- This part joins the last axis of a 10 kg welding robot to the tilting body of its wrist, and holds that axis's gear set and main bearing in line.
- Datum: the tilting body's front face, 68 mm square, with four M5 threads at ±27.5 mm.
- Circular spline: 60 mm diameter, 6.5 mm wide, twelve M3 screws on a 54 mm circle, its front face at 9.5 mm. A carrier flange of the same diameter, 2.8 mm thick, lies behind it.
- The gear's cup, about 43 mm across, turns in front of the spline.
- Crossed roller bearing: 30 × 55 × 10 mm, from 34 to 44 mm. A cap with eight M3 screws on a 61.2 mm circle clamps it.
- With the wrist straight, the first 3 mm lie between fork cheeks 70 mm apart. With it bent to its end, 135° either way, the fork's root runs along nearly the whole length, 34.65 mm from the part's axis.
- Load: 34 N m peak torque; 98 N acting 122 mm in front of the bearing's middle.
- The part sits 2 m out on the arm, so its mass counts.
- Quantity: 300 a year.

Mass at the end of the arm speaks for aluminium, and 300 a year does not pay for a mould. The housing is milled from a 6061-T6 block in two set-ups, one from each end.

It has a 68 mm square foot, 8 mm thick, which matches the tilting body and passes the fork with 1 mm on each side and 0.65 mm at its root. A 67.5 mm round body stands on it, and clears the root by 0.9 mm. The four M5 heads sit in the foot's corners, just clear of the body.

Three bores follow one another:

- 60 mm, 9.5 mm deep from the foot. It centres both spline and carrier flange, so the two cannot be out of line.
- 47 mm for the cup, with about 2 mm of air round it.
- 55 mm for the bearing, 11.5 mm deep, so the bearing lies 1.5 mm below the front face and the cap can enter and press on it.

The front wall is 6.25 mm thick, and the cap's threads run in its middle. The load's 12 N m of tilt is light for this ring.

The model, in CadQuery:

```python
"""Twist housing. z = 0 is the wrist's centre, 44 mm behind the tilting body's front face; z runs toward the tool."""

import math
import cadquery as cq

PRESS = 0.02
PITCH = {3: 0.5, 4: 0.7, 5: 0.8, 6: 1, 8: 1.25, 10: 1.5, 12: 1.75}
TAP_DRILL = {3: 2.5, 4: 3.3, 5: 4.2, 6: 5, 8: 6.8, 10: 8.5, 12: 10.2}
CLEAR = {3: 3.4, 4: 4.5, 5: 5.5, 6: 6.6, 8: 9, 10: 11, 12: 13.5}
DRILL_POINT = math.tan(math.radians(20))


def polar(r, angle, about=(0, 0)):
    return about[0] + r * math.cos(math.radians(angle)), about[1] + r * math.sin(math.radians(angle))


def bolt_circle(d, count, start=0, about=(0, 0)):
    return [polar(d / 2, start + 360 * k / count, about) for k in range(count)]


def turned(profile):
    """A body of revolution from its half section (r, z)."""
    return cq.Workplane("XZ").polyline(profile).close().revolve(360, (0, 0, 0), (0, 1, 0))


def tapped(d, depth, way):
    """The cutter of a blind tapped hole from z = 0; way: 1 runs up, -1 down."""
    core = TAP_DRILL[d]
    deep = depth + min(3 * PITCH[d], 3.5)
    profile = [(0, -0.5), (d / 2, -0.5), (d / 2, depth), (core / 2, depth), (core / 2, deep), (0, deep + DRILL_POINT * core / 2)]
    return turned([(r, way * z) for r, z in profile])


FORK_HALF = 35
HAND_HALF = FORK_HALF - 1
HAND_FRONT = 44
TWIST_SPLINE = 53.5
TWIST_BEARING = 78
TWIST_ROOM = 47
TWIST_SET_D, TWIST_SET_CIRCLE = 60, 54
TWIST_RACE, TWIST_RACE_WIDTH = 55, 10  # RB3010
TWIST_CLAMP = TWIST_BEARING + TWIST_RACE_WIDTH
TWIST_D, TWIST_END, TWIST_FOOT_T = 67.5, TWIST_CLAMP + 1.5, 8
LEAD = 0.3

# foot with its housing screws
housing = (
    cq.Workplane("XY", origin=(0, 0, HAND_FRONT))
    .box(2 * HAND_HALF, 2 * HAND_HALF, TWIST_FOOT_T, centered=(True, True, False))
    .edges("|Z").fillet(6)
    .faces(">Z").workplane(origin=(0, 0, 0))
    .rect(55, 55, forConstruction=True).vertices()
    .hole(CLEAR[5])
)

# barrel
barrel = cq.Workplane("XY", origin=(0, 0, HAND_FRONT + 1)).circle(TWIST_D / 2).extrude(TWIST_END - HAND_FRONT - 1)
housing = housing.union(barrel)

# spline seat, cup room and bearing seat
spline_r = (TWIST_SET_D + PRESS) / 2
race_r = TWIST_RACE / 2
housing = housing.cut(turned([
    (0, HAND_FRONT),
    (spline_r + LEAD, HAND_FRONT),
    (spline_r, HAND_FRONT + LEAD),
    (spline_r, TWIST_SPLINE),
    (TWIST_ROOM / 2, TWIST_SPLINE),
    (TWIST_ROOM / 2, TWIST_BEARING),
    (race_r, TWIST_BEARING),
    (race_r, TWIST_END - LEAD),
    (race_r + LEAD, TWIST_END),
    (0, TWIST_END),
]))

# spline screws
spline_screw = tapped(3, 8, 1)
for x, y in bolt_circle(TWIST_SET_CIRCLE, 12, 15):
    housing = housing.cut(spline_screw.translate((x, y, TWIST_SPLINE)))

# cap screws
cap_screw = tapped(3, 8.5, -1)
for x, y in bolt_circle(61.2, 8, 22.5):
    housing = housing.cut(cap_screw.translate((x, y, TWIST_END)))

result = housing
```
